One part seals the cable in an Ex e gland, against 5 bar of water for 30 minutes.

- Cable: round sheath, 17 to 28 mm; the largest must slide through freely.
- Datum: the seal's lower end, z = 0, + toward the cable's outer side.
- Below: a fixed lip, 32 mm outside and 29 inside, ends at z = 3. Water must not pass between lip and seal.
- Around: a rigid ring, 34.4 mm inside, up to z = 3. Above it, 16 fingers reach z = 24, 34.8 mm across inside. They close to about 21.5 mm at their tips and must not touch the sheath.
- Above, with the gland open: a cone that narrows from 40.8 mm inside at z = 26 to 29 mm at z = 32.
- It has to stay in place by itself, and hold the ring, before a cable is fitted.
- -40 to +70 °C, outdoors.
- 100,000 a year.

The seal must follow 11 mm of closing and spring back, so it is rubber. EPDM stands weather and cold, and 60 Shore A is soft enough for the fingers to narrow.

The shape is a plain sleeve: 28.4 mm bore for the 28 mm cable, 34.4 mm outside to fill the ring, so 3 mm of wall. Narrowed onto a 17 mm cable, that wall thickens to over 3.5 mm. Fingers at 21.5 mm leave it only 2.2 mm, so it is squeezed by a third or more. An even wall gives folds no thick or thin place to start, though only samples can show that it stays smooth.

The foot is counterbored to 31.2 mm over 3 mm. Its 1.6 mm wall is squeezed into the 1.2 mm between lip and ring, which seals there and holds both parts. The step stops on the lip. At 25.5 mm long, the sleeve stands 1.5 mm beyond the finger tips and keeps them off the sheath.

It is compression moulded, parted at the mouth's bevels to keep flash out of the bore.

The part in FreeCAD (millimetres):

```python
"""Cable seal. A plain sleeve of one wall, counterbored at its foot. Its mouth stands beyond the finger tips and keeps them off the cable."""

import math

import FreeCAD as App
import Part
from FreeCAD import Vector

BLEND_R = 0.5
CAGE_D = 37.2
FINGER_T = 1.4
SEAL_BORE, SEAL_L, SEAL_BEVEL = 28.4, 25.5, 0.8  # 60 Shore A
FOOT_BORE, FOOT_H = 31.2, 3  # its 1.6 mm wall is squeezed to 1.2 between the lip and the cage's ring
SEAL_D = CAGE_D - 2 * FINGER_T

# half section in the XZ plane, from the outer blend up and over to the inner one
outline = Part.makePolygon([
    Vector(SEAL_D / 2, 0, BLEND_R),
    Vector(SEAL_D / 2, 0, SEAL_L - SEAL_BEVEL),
    Vector(SEAL_D / 2 - SEAL_BEVEL, 0, SEAL_L),
    Vector(SEAL_BORE / 2 + SEAL_BEVEL, 0, SEAL_L),
    Vector(SEAL_BORE / 2, 0, SEAL_L - SEAL_BEVEL),
    Vector(SEAL_BORE / 2, 0, FOOT_H),
    Vector(FOOT_BORE / 2, 0, FOOT_H),
    Vector(FOOT_BORE / 2, 0, BLEND_R),
])

# the foot's rounded corners
inset = BLEND_R * (1 - math.sqrt(0.5))
inner_start = Vector(FOOT_BORE / 2, 0, BLEND_R)
inner_end = Vector(FOOT_BORE / 2 + BLEND_R, 0, 0)
outer_start = Vector(SEAL_D / 2 - BLEND_R, 0, 0)
outer_end = Vector(SEAL_D / 2, 0, BLEND_R)
foot = [
    Part.Arc(inner_start, Vector(FOOT_BORE / 2 + inset, 0, inset), inner_end).toShape(),
    Part.LineSegment(inner_end, outer_start).toShape(),
    Part.Arc(outer_start, Vector(SEAL_D / 2 - inset, 0, inset), outer_end).toShape(),
]

section = Part.Face(Part.Wire(outline.Edges + foot))
seal = section.revolve(Vector(0, 0, 0), Vector(0, 0, 1), 360)

result = seal
Part.show(result)
```
